- This upright shaft hangs and turns the eight-station disc of a tool magazine. Heights run upward from the top face of the disc's hub.
- Hub: from -32 to 0, bore 25 mm, keyway 8 mm wide and 3.3 mm deep. It comes off downward and must sit closely.
- Two 6006 bearings (bore 30 mm, 13 mm wide, inner ring 38 mm outside) at 14 to 27 and 63 to 76. Both go on from above, with a loose sleeve between their inner rings.
- Coupling: clamp hub with a 19 mm bore, from 97 to 124.
- A fixed cover with a 38 mm bore surrounds the shaft from 4.5 to 10.5.
- Loads: 12 N m of tilt from four 3 kg tools on one side, and up to 45 N m of drive torque.
- Coolant mist outside; the bearings are sealed.
- 300 a year.

Torque decides the steel and bearing fits decide the finish. At the 19 mm coupling end, 45 N m gives 16 x 45,000 / (π x 19³) = 33 MPa, so C45 needs no hardening. It is turned, the keyway is milled, and the hub seat and both journals are ground, with undercuts at the two shoulders.

A 37 mm collar, 14 mm long, separates hub and lower bearing. Of the bearing it touches only the inner ring, and it clears the cover by 0.5 mm all round. Between the journals the shaft drops to 29.4 mm, so the lower bearing is pressed only over the short seats.

Threads M25 x 1.5 below and M30 x 1.5 above take locknuts. The hub seat and the upper journal each end 1 mm inside the part that they carry, so the nuts press on hub and bearing before they can meet a step. The keyway is 4 mm deep, for an 8 x 7 x 25 mm key.

The part in build123d (millimetres):

```python
"""Disc shaft. From below: hub's end, collar, journals with a waist between them, coupling's end."""

import math
from build123d import *

COUPLING_HUB = 27
COUPLING_Z = 167
BEARING = (30, 55, 13, 38)  # sealed 6006: bore, outside, width, inner ring
BEARING_ZS = (84, 133)
BEARING_TOP = BEARING_ZS[1] + BEARING[2]
COLLAR_D, SHAFT_END_D, HUB_BORE = 37, 19, 25
UNDERCUT, CENTRE_D = (0.6, 2), 5  # off the diameter and wide, at ground shoulders; centre holes
LOCKNUT_H, LOCKNUT_PITCH = 12, 1.5
KEY_W = 8
KEY_H = 7
KEY_L = 25
KEY_SUNK = 4
DISC_TOP = 58
HUB_T = 12
HUB_LOW = 38
HUB_TOP = DISC_TOP + HUB_T
KEY_Z = (HUB_LOW + 1 + HUB_TOP) / 2
CUT = Mode.SUBTRACT


def turned(*profile, mode=Mode.ADD):
    """Revolves points of (diameter, z) about the z axis."""
    with BuildSketch(Plane.XZ) as section:
        Polygon(*[(d / 2, z) for d, z in profile], align=None)
    revolve(section.sketch, Axis.Z, mode=mode)


HUB_SEAT = (HUB_BORE - 0.02, HUB_LOW + 1 - HUB_TOP, -UNDERCUT[1])
LOWER_JOURNAL = (BEARING[0] + 0.01, BEARING_ZS[0] + UNDERCUT[1] - HUB_TOP, BEARING_ZS[0] + BEARING[2] + 3 - HUB_TOP)
UPPER_JOURNAL = (BEARING[0] + 0.01, BEARING_ZS[1] - 3 - HUB_TOP, BEARING_TOP - 1 - HUB_TOP)
SHAFT_END = COUPLING_Z + COUPLING_HUB - HUB_TOP

hub, lower, upper = ([(d, start), (d, end)] for d, start, end in (HUB_SEAT, LOWER_JOURNAL, UPPER_JOURNAL))
foot, seat, top, waist, tip = HUB_SEAT[1], BEARING_ZS[0] - HUB_TOP, UPPER_JOURNAL[2], BEARING[0] - UNDERCUT[0], SHAFT_END_D - 0.01
low, high, relief, centre = foot - LOCKNUT_H - 2, top + LOCKNUT_H + 2, 2 * LOCKNUT_PITCH, CENTRE_D / 2 / math.tan(math.radians(30))
with BuildPart() as shaft:
    turned((0, low + centre), (CENTRE_D, low), (HUB_BORE - 2.4, low), (HUB_BORE, low + 1.2), (HUB_BORE, foot - relief), (HUB_BORE - 2.4, foot - relief), (HUB_BORE - 2.4, foot),
           *hub, (HUB_BORE - UNDERCUT[0], HUB_SEAT[2]), (HUB_BORE - UNDERCUT[0], 0), (0, 0))
    turned((0, 0), (COLLAR_D - 1, 0), (COLLAR_D, 0.5), (COLLAR_D, seat), (0, seat))
    turned((0, seat), (waist, seat), (waist, LOWER_JOURNAL[1]), *lower, (waist, LOWER_JOURNAL[2] + 2), (waist, UPPER_JOURNAL[1] - 2), *upper, (0, top))
    turned((0, top), (BEARING[0] - 2.4, top), (BEARING[0] - 2.4, top + relief), (BEARING[0], top + relief), (BEARING[0], high - 1.2), (BEARING[0] - 2.4, high),
           (tip, high), (tip, SHAFT_END - 1), (tip - 2, SHAFT_END), (CENTRE_D, SHAFT_END), (0, SHAFT_END - centre))
    with BuildSketch(Plane.YZ.offset(HUB_BORE / 2 - KEY_SUNK)):
        with Locations((0, KEY_Z - HUB_TOP)):
            SlotOverall(KEY_L, KEY_W, rotation=90)
    extrude(amount=KEY_H, mode=CUT)

result = shaft.part
```
